Sun, rain and washing must be kept off the power board in a drone's tail, under a removable cover; 400 are needed a year. Measure aft from the battery's rear face and up from the frame's mid-height. The frame is 51 mm high over its plates and 390 mm wide over its side rails. M4 threads for the cover lie at mid-height in the rails' outer faces, 44 mm aft, and in the end bar's rear face, 175 mm aft, at 0 and ±65 mm across. Rubber spacers 7.5 mm thick sit on each. Two arm roots, 48 mm square, leave through the cover's sides around (127, ±195) mm, pointing outward at 58° from the tail direction. A hand must reach the battery's handle, whose top is 146 mm up, just ahead of the cover.

A large, light shell at 400 a year suits vacuum forming, which needs only one raised tool. ASA stands up to sunlight and needs no paint; the wall is 2 mm. The sides lean 3° so that the shell comes off the tool.

The shell is 185 mm long at its lower edge and open below, so it lifts straight off. Openings routed after forming clear the arm roots by 1.5 mm, and they run down to the lower edge so that the cover passes over the roots. The front wall is cut away in the same manner over the rails and the upper plate.

A hollow of 110 mm radius in the front of the roof makes room for the hand that pulls the battery, and its edges are well rounded. Five 4.5 mm holes at mid-height take the screws. The rubber spacers behind them keep the thin wall from being drawn in and damp its rattle.

CAD program (build123d, mm):

```python
"""Rear canopy. x points aft and z up from the floor: the battery's rear face is at x = 226, the frame's mid-height at z = 500."""

import functools
import math
from build123d import *

ARM_Z = 500  # arm axes and the middle of the frame, above the floor
FRAME_H, PLATE_T = 48, 1.5
FRAME_TOP = ARM_Z + FRAME_H / 2
DECK_Z = FRAME_TOP + PLATE_T
ROTOR_X = 628
ROTOR_Y = {"front": 655, "rear": 635}
SWEEP = {"front": 133, "rear": 58}  # the right arms' direction, from +x
REACH = {"front": 420, "rear": 475}  # from the hinge face to the rotor axis
CLEAR = {3: 3.4, 4: 4.5, 5: 5.5, 6: 6.6}  # clearance holes
G_QUARTER = 13.16  # G1/4 pipe thread
PITCH = {3: 0.5, 4: 0.7, 5: 0.8, 6: 1.0, G_QUARTER: 1.337}
UP = (Align.CENTER, Align.CENTER, Align.MIN)
X, Y, Z = Vector(1, 0, 0), Vector(0, 1, 0), Vector(0, 0, 1)


def both_sides(half):
    """A closed outline from its +y half."""
    return [*half, *((p[0], -p[1], *p[2:]) for p in reversed(half) if p[1])]


def shape(corners, inset=0.0):
    """A face through corners (x, y) or (x, y, radius), drawn in by inset."""
    points = [Vector(c[0], c[1]) for c in corners]
    hand = math.copysign(1, sum(a.cross(b).Z for a, b in zip(points, points[1:] + points[:1])))
    turns = []
    for k, corner in enumerate(corners):
        a, b = (points[k] - points[k - 1]).normalized(), (points[(k + 1) % len(points)] - points[k]).normalized()
        bend = math.atan2(a.cross(b).Z, a.dot(b))
        at = points[k] + Z.cross(a + b).normalized() * (hand * inset / math.cos(bend / 2))
        r = max(corner[2] - inset * hand * math.copysign(1, bend), 0.5) if len(corner) > 2 and corner[2] else 0
        run = r * math.tan(abs(bend) / 2)
        turns.append((at - a * run, at + (b - a).normalized() * (r / math.cos(bend / 2) - r), at + b * run))
    edges = []
    for (start, middle, end), following in zip(turns, turns[1:] + turns[:1]):
        if (end - start).length > 1e-6:
            edges.append(Edge.make_three_point_arc(start, middle, end))
        if (following[0] - end).length > 1e-6:
            edges.append(Edge.make_line(end, following[0]))
    face = Face(Wire(edges))
    return face if face.normal_at().Z > 0 else -face


def facing(point, way, x=None):
    """A place whose z points along way."""
    return Location(Plane(Vector(point), x_dir=x, z_dir=Vector(way)))


def peg(point, way, d, length, mode=Mode.ADD):
    with Locations(facing(point, way)):
        Cylinder(d / 2, length, align=UP, mode=mode)


def hole(at, along, d, depth, tap=0, sink=0, ream=False):
    """One hole, from its mouth inward. tap: the thread's length; sink: a countersink's diameter."""
    return dict(at=Vector(at), along=Vector(along), d=d, depth=depth, tap=tap, sink=sink, ream=ream)


def drill(holes):
    tools = []
    for h in holes:
        r = h["d"] / 2
        core = r - PITCH[h["d"]] / 2 if h["tap"] else r
        profile = [(0, 0), (h["sink"] / 2, 0), (r, h["sink"] / 2 - r)] if h["sink"] else [(0, 0), (r, 0)]
        if 0 < h["tap"] < h["depth"]:
            profile += [(r, h["tap"]), (core, h["tap"]), (core, h["depth"]), (0, h["depth"] + 0.6 * core)]
        else:
            profile += [(r, h["depth"] - 0.6 * r * h.get("blind", 0)), (0, h["depth"])]
        tools.append(facing(h["at"], h["along"]) * Solid.revolve(Plane.XZ * shape(profile), 360, Axis.Z))
    add(tools, mode=Mode.SUBTRACT)


def pm(value):
    return value, -value


def rotor_place(end, side):
    """On the rotor axis at the arm's height, with x outward along the arm."""
    return Location((ROTOR_X * (1 if end == "rear" else -1), side * ROTOR_Y[end], ARM_Z), (0, 0, side * SWEEP[end]))


def hinge_place(end, side):
    """On the hinge face, with x outward along the arm and y toward the side that it folds to."""
    return rotor_place(end, side) * Pos(-REACH[end], 0, 0) * Rot(0 if (end == "rear") == (side > 0) else 180, 0, 0)


def on_arm(end, back, across=0.0, side=1):
    """A point of the plan, so far back from the hinge face and so far toward the folding side."""
    at = (hinge_place(end, side) * Pos(-back, across, 0)).position
    return at.X, at.Y


CANOPY_WALL, CANOPY_LOW, CANOPY_DRAFT = 2, 468, 3
CANOPY_SIDE = 206  # half width at the lower edge, beside the rails
LOBE = {"front": 124, "rear": 44}  # the faces that the roots leave by, back from the hinge
ARM_GAP = 1.5
CANOPY_BACK = {"front": -74, "rear": 227}  # the wall toward tank and battery
CANOPY_END = {"front": -354, "rear": 412}
BROW_DEEP, BROW_R, BROW_Z = 3, 600, {"front": 540, "rear": 548}  # a ledge for the groove under the brow
CANOPY_PLAN = {
    "front": [(CANOPY_END["front"] + BROW_DEEP, 100, 30), (-312, 186, 40), (*on_arm("front", LOBE["front"], -38), 12), (*on_arm("front", LOBE["front"], 40), 16), (-150, CANOPY_SIDE, 60), (CANOPY_BACK["front"], CANOPY_SIDE, 12), (CANOPY_BACK["front"], 166, 14), (-97, 132, 20)],
    "rear": [(CANOPY_END["rear"] - BROW_DEEP, 125, 90), (*on_arm("rear", LOBE["rear"], -44), 14), (*on_arm("rear", LOBE["rear"], 40), 14), (292, CANOPY_SIDE, 40), (CANOPY_BACK["rear"], CANOPY_SIDE, 12)],
}
ROOF_OUT = 310
ROOF = {
    "front": [(-370, 554, 62, 552, 500), (-300, 578, 76, 575, 507), (-230, 597, 88, 593, 518), (-160, 610, 96, 606, 531), (-90, 618, 100, 613, 540), (-10, 621, 102, 616, 544)],
    "rear": [(160, 607, 84, 600, 512), (225, 604, 82, 597, 509), (290, 597, 76, 591, 506), (355, 585, 68, 580, 502), (420, 565, 58, 561, 498)],
}
PANEL_PLAN = {"front": [(CANOPY_END["front"], 76, 6), (-340, 90), (-330, 90)], "rear": [(CANOPY_END["rear"], 114, 60), (382, 142), (366, 142)]}  # the face under the brow
CREASE_R = 5
SCOOP_R, SCOOP_AT, SCOOP_WAY = 110, (190, 0, 683), (1, 0, 0.5)  # room for the hand that pulls the battery
RAIL_NOTCH_X = -105
CANOPY_SIDE_SCREW = {"front": -118, "rear": 270}
CANOPY_END_SCREWS = {"front": (65, -65), "rear": (65, 0, -65)}
NOTCH_R = 4


def roof_body(end, drop):
    wires = []
    for x, crown, y, z, out in ROOF[end]:
        a, b, c = Vector(x, y, z - drop * 1.03), Vector(x, ROOF_OUT, out - drop * 1.08), Vector(x, ROOF_OUT, 400)
        flip = lambda p: Vector(p.X, -p.Y, p.Z)
        corners = [a, b, c, flip(c), flip(b), flip(a)]
        wires.append(Wire([Edge.make_three_point_arc(flip(a), (x, 0, crown - drop * 1.03), a), *(Edge.make_line(p, q) for p, q in zip(corners, corners[1:]))]))
    return Solid.make_loft(wires)


@functools.cache
def canopy_form(end, inset, low=CANOPY_LOW):
    """The canopy as a solid, drawn in by inset: 0 is its outside, the wall gives the forming tool."""
    lean, way = math.tan(math.radians(CANOPY_DRAFT)), 1 if end == "rear" else -1
    walls = lambda plan, top: [Pos(0, 0, z) * shape(both_sides(plan), inset + lean * (z - CANOPY_LOW)) for z in (low, top)]
    with BuildPart() as panel:
        loft(walls(PANEL_PLAN[end], BROW_Z[end] + 2), ruled=True)
        slope, inward = Vector(-0.6 * way, 0, 0.8), Vector(-0.8 * way, 0, -0.6)
        peg(Vector(CANOPY_END[end], 0, BROW_Z[end] - 3 * BROW_DEEP) + inward * BROW_R - slope * 200, slope, 2 * (BROW_R - inset), 400, Mode.INTERSECT)
    with BuildPart() as form:
        loft(walls(CANOPY_PLAN[end], 630), ruled=True)
        add(roof_body(end, inset), mode=Mode.INTERSECT)
        if end == "rear":
            peg(Vector(SCOOP_AT) - Vector(SCOOP_WAY) * 80, SCOOP_WAY, 2 * (SCOOP_R + inset), 260, Mode.SUBTRACT)
            fillet([e for e in form.edges(Select.LAST) if e.bounding_box().size.X > 8], 4 * CREASE_R - inset)
        fillet([e for e in form.edges() if e.bounding_box().min.Z > ARM_Z and sum(e in f.edges() for f in form.faces() if f.bounding_box().min.Z < ARM_Z) == 1], CREASE_R - inset)
        add(panel.part)
    return form.part


def canopy_notches(end):
    """What is routed out after forming: (a plane whose z points out of the wall, the outline in it, how far in)."""
    half, top, low = FRAME_H / 2 + ARM_GAP, FRAME_TOP + ARM_GAP, CANOPY_LOW - 12
    gate = lambda a, b, z: [(a, low), (b, low), (b, z, NOTCH_R), (a, z, NOTCH_R)]
    wall = lambda x, y, out: Plane((x, y, 0), x_dir=Z.cross(out), z_dir=out)
    notches = [(wall(*on_arm(end, LOBE[end] - 1, 0, side), Plane(rotor_place(end, side)).x_dir), gate(-half, half, top), 12) for side in (1, -1)]
    if end == "front":
        return [*notches, (wall(CANOPY_BACK[end] + 1, 0, X), gate(*pm(-CANOPY_SIDE - 12), DECK_Z + 3), CANOPY_BACK[end] + 1 - RAIL_NOTCH_X)]
    return [*notches, (wall(CANOPY_BACK[end] - 1, 0, -X), gate(*pm(-RAIL_OUT - ARM_GAP), DECK_Z + 3), 13)]


def canopy_holes(end):
    inward = math.tan(math.radians(CANOPY_DRAFT)) * (ARM_Z - CANOPY_LOW - 4)
    way = 1 if end == "rear" else -1
    sides = [hole((CANOPY_SIDE_SCREW[end], side * (CANOPY_SIDE - inward), ARM_Z), -side * Y, CLEAR[4], 4) for side in (1, -1)]
    return sides + [hole((CANOPY_END[end] - way * inward, y, ARM_Z), -way * X, CLEAR[4], 4) for y in CANOPY_END_SCREWS[end]]


RAIL_OUT = 195
end = "rear"

with BuildPart() as part:
    add(canopy_form(end, 0))
    add(canopy_form(end, CANOPY_WALL, CANOPY_LOW - 2), mode=Mode.SUBTRACT)
    for plane, outline, depth in canopy_notches(end):
        extrude(plane * shape(outline), amount=-depth, mode=Mode.SUBTRACT)
    drill(canopy_holes(end))

result = part.part
```
